- One of four uprights in the welded stand of a welding robot. Datum: the leg's lower end.
- It stands on a 10 mm steel floor plate and carries a 15 mm steel top plate, whose underside is at 475 mm. Both are welded on.
- Leg centres are 350 mm apart across the stand and 330 mm from front to rear.
- Rails of 70 x 40 x 3 mm tube, 70 mm upright, are welded to two neighbouring sides, at 70 to 140 mm and 405 to 475 mm. Their outer faces are flush with the leg's.
- Load on one leg: 385 N of robot weight, ±2.14 kN from the shoulder's peak torque (1,029 N m) when the arm points over a corner, and 1.25 kN sideways from the base axis's peak torque (1,200 N m).
- Indoors, with spatter and dust.
- 1,200 a year.

Between the rails, 265 mm of leg stand free, and the sideways force bends that length. The leg is sawn from the same 70 x 40 x 3 mm S235 tube as the rails, so the shop stocks and cuts one section, and the faces come flush without fitting.

The 70 mm side points from front to rear. With both ends held, 1.25 kN gives about 0.86 kN x 132 mm across the narrow side and 0.91 kN x 132 mm across the wide one: 14 + 11 MPa. The upright load of 2.53 kN on 611 mm² adds 4 MPa. Some 29 MPa against a yield of 235 leaves the stand stiff, which matters more to a robot than strength.

Both ends are cut square at 475 mm, and there are no holes. The plates cover its ends when they are welded on, but for an 8 mm vent in the floor plate.

The model, in CadQuery:

```python
"""Leg, drawn about its middle: the lower end, from which the brief measures, is at z = -237.5."""

import cadquery as cq

STAND_H = 500
TUBE_W, TUBE_H, TUBE_WALL, TUBE_R = 40, 70, 3, 4
FLOOR_T = 10
TOP_T = 15
LEG_LENGTH = STAND_H - TOP_T - FLOOR_T


def rounded_bar(width, height, radius, length):
    return cq.Workplane("XY").box(width, height, length).edges("|Z").fillet(radius)


def tube(length):
    outer = rounded_bar(TUBE_W, TUBE_H, TUBE_R, length)
    inner = rounded_bar(TUBE_W - 2 * TUBE_WALL, TUBE_H - 2 * TUBE_WALL, TUBE_R - TUBE_WALL, length)
    return outer.cut(inner)


def make_leg():
    return tube(LEG_LENGTH)


result = make_leg()
```
